A guide wheel under a carriage needs a cover that keeps dirt out and holds two oiled felts against the steel track. From the axis of the wheel's stud hole and the carriage's underside, with y outward, the wheel is 34 mm across and lies 5 to 20 mm down (half the wheels have eccentric studs, which set them up to 0.75 mm off that axis), the track's V edge comes to y = -14 between 10 and 15 mm down, and M3 threads wait at x = ±20, y = 19.5. The felts, 5 mm thick, 15 mm wide and 21.8 mm high, stand across the track just beyond each side of the wheel, and an oiler with a barbed 3 mm shank must point outward at 45 degrees toward +x. The beam's top is 24 mm down and the carriage's edge at y = 24.5; the yearly need is 800, plus 800 with the oiler toward -x.

Counting both hands, 1,600 covers a year justify a mould, so this is a PA6 moulding with 1.8 mm walls, a 1.4 mm floor and 1 degree of draft, or half a degree on the felts' ribs. The shape is symmetrical until the oiler's hole is drilled, so one mould serves both hands.

The hood is 60 mm long and 23.2 mm deep, which leaves 0.8 mm above the beam. Its two outer corners are cut at 45 degrees and give the drill a square face; the hole is 2.9 mm, so the 3 mm barbs grip.

The front is open, and the end walls are cut back down to 15.6 mm, where the track enters. Below that, walls and floor reach in under the track, and the walls pass 0.6 mm under the V edge. Ribs 1.5 mm thick form a pocket for a felt at each end, starting 22.8 mm from the axis, clear of the wheel's 17 mm radius. An ear plate, 2.5 mm thick, takes the two screws.

The part in build123d (millimetres):

```python
"""Cap seal."""

import math
from build123d import *

DRAFT = 1
HOOD_L, HOOD_BACK, HOOD_FRONT, HOOD_CHAMFER, HOOD_H, HOOD_WALL, HOOD_FLOOR = 60, 22, -18, 18, 23.2, 1.8, 1.4
HOOD_MOUTH, HOOD_LIP = -12.5, -15.6
EAR_L, EAR_FROM, EAR_TO, EAR_T = 49, 6, 24, 2.5
EAR_SCREWS = [(-20, 19.5), (20, 19.5)]
FELT_X = 22.8
FELT_TO = -2
FELT_RIB = 1.5
OILER_HOLE = 2.9
OILER_AT = (16, 17.7, -12.5)
DOWN = (Align.CENTER, Align.CENTER, Align.MAX)


def at(points, z):
    return Locations(*[(x, y, z) for x, y in points])


def facing(origin, normal):
    """A place on a face whose outward normal is given."""
    return Plane(origin, z_dir=normal).location


def outline(points, plane=Plane.XY):
    with BuildSketch(plane) as sketch:
        Polygon(*points, align=None)
    return sketch.sketch


def hole(d, depth):
    Cylinder(d / 2, depth, align=DOWN, mode=Mode.SUBTRACT)


def hood_plan(inset, front):
    x, y, cut = HOOD_L / 2 - inset, HOOD_BACK - inset, HOOD_CHAMFER - inset * (2 - math.sqrt(2))
    return outline([(-x, front), (x, front), (x, y - cut), (x - cut, y), (cut - x, y), (-x, y - cut)])


def cap_seal_outside():
    with BuildPart() as hood:
        extrude(hood_plan(0, HOOD_FRONT), HOOD_H, dir=(0, 0, -1), taper=DRAFT)
        with BuildSketch():
            with Locations((0, (EAR_FROM + EAR_TO) / 2)):
                RectangleRounded(EAR_L, EAR_TO - EAR_FROM, 2)
        extrude(amount=-EAR_T, taper=DRAFT)
    return hood.part


def cap_seal_moulding():
    depth = HOOD_H - HOOD_FLOOR
    with BuildPart() as hood:
        add(cap_seal_outside())
        extrude(hood_plan(HOOD_WALL, HOOD_FRONT - 5), depth, dir=(0, 0, -1), taper=DRAFT, mode=Mode.SUBTRACT)
        extrude(outline([(-HOOD_L, HOOD_FRONT - 5), (HOOD_L, HOOD_FRONT - 5), (HOOD_L, HOOD_MOUTH + 0.3), (-HOOD_L, HOOD_MOUTH + 0.3)]), -HOOD_LIP, dir=(0, 0, -1), taper=DRAFT, mode=Mode.SUBTRACT)
        for s in (-1, 1):  # pockets for the felts
            wall = HOOD_L / 2 - 1
            rib = [(FELT_X - FELT_RIB, HOOD_MOUTH), (FELT_X, HOOD_MOUTH), (FELT_X, FELT_TO), (wall, FELT_TO), (wall, FELT_TO + FELT_RIB), (FELT_X - FELT_RIB, FELT_TO + FELT_RIB)]
            extrude(outline([(s * x, y) for x, y in rib][::s], Plane.XY.offset(-depth)), depth - 5, dir=(0, 0, 1), taper=DRAFT / 2)
        with at(EAR_SCREWS, 0):
            hole(3.4, EAR_T)
    return hood.part


OILER_WAY = (math.sqrt(0.5), math.sqrt(0.5), 0)

with BuildPart() as hood:
    add(cap_seal_moulding())
    with Locations(facing(Vector(OILER_AT) + Vector(OILER_WAY), OILER_WAY)):
        hole(OILER_HOLE, HOOD_WALL + 2)

result = hood.part
```
